- Cross shaft of a swinging support that holds thin sheet behind a shear's blade.
- Datum: mid-length, and the swing axis.
- Eight arms sit on it at a pitch of 335 mm, the outermost at 1,172.5 mm. They weigh 1.8 kg each, reach 500 mm from the axis and should stay level with each other within 3 mm.
- A lever at 1,120 mm on each side brings in 85 N m from an air cylinder. Arms and levers have holes of 60.6 mm for the tube.
- A stub shaft of 52.3 mm enters each end by 30 mm; its collar starts 1,190 mm from the middle. The bearings' middles lie at 1,220 mm.
- Load: a steel strip of 26 kg, spread over the arms.
- A sloping deflector passes 45 mm from the axis.
- It swings through 64° in 1 s, in a dry workshop with mill scale.
- 150 a year.

Stiffness decides this part. The levers drive it near its ends, so the middle arms lag by as much as the tube twists, and the strip makes it sag.

A round tube resists both for little weight. I take S235 pipe of 60.3 mm with a 3.9 mm wall. Each half takes up 85 N m, spread along 1,120 mm. The twist is 85,000 x 1,120 / (2 x 80,000 x 553,000) = 0.001 rad, or 0.5 mm at the arms' tips. Strip, arms and tube weigh 530 N, which adds a sag of 5 x 530 x 2,440³ / (384 x 210,000 x 276,000) = 1.7 mm. Together that is 2.2 mm.

The pipe's radius of 30 mm leaves 15 mm under the deflector for the arms' hubs.

It is simply sawn to 2,380 mm. Arms and levers slide on from the ends and are welded, which needs no machining on the pipe. But ordinary pipe may be 0.6 mm over size outside, and its bore varies more, while the holes leave only 0.3 mm of play and the stub shafts 0.2 mm. So each delivery is measured first: the holes are cut to suit its thickest pipe, and the stub shafts are turned to suit its narrowest bore. About 13 mm remains beyond the last arm for its seam.

The part in CadQuery (millimetres):

```python
"""Support tube."""

import cadquery as cq

SUPPORT_HALF, SUPPORT_D, SUPPORT_WALL = 1190, 60.325, 3.9  # half length, outer diameter, wall

result = (
    cq.Workplane("XY")
    .circle(SUPPORT_D / 2)
    .circle(SUPPORT_D / 2 - SUPPORT_WALL)
    .extrude(SUPPORT_HALF, both=True)
)
```
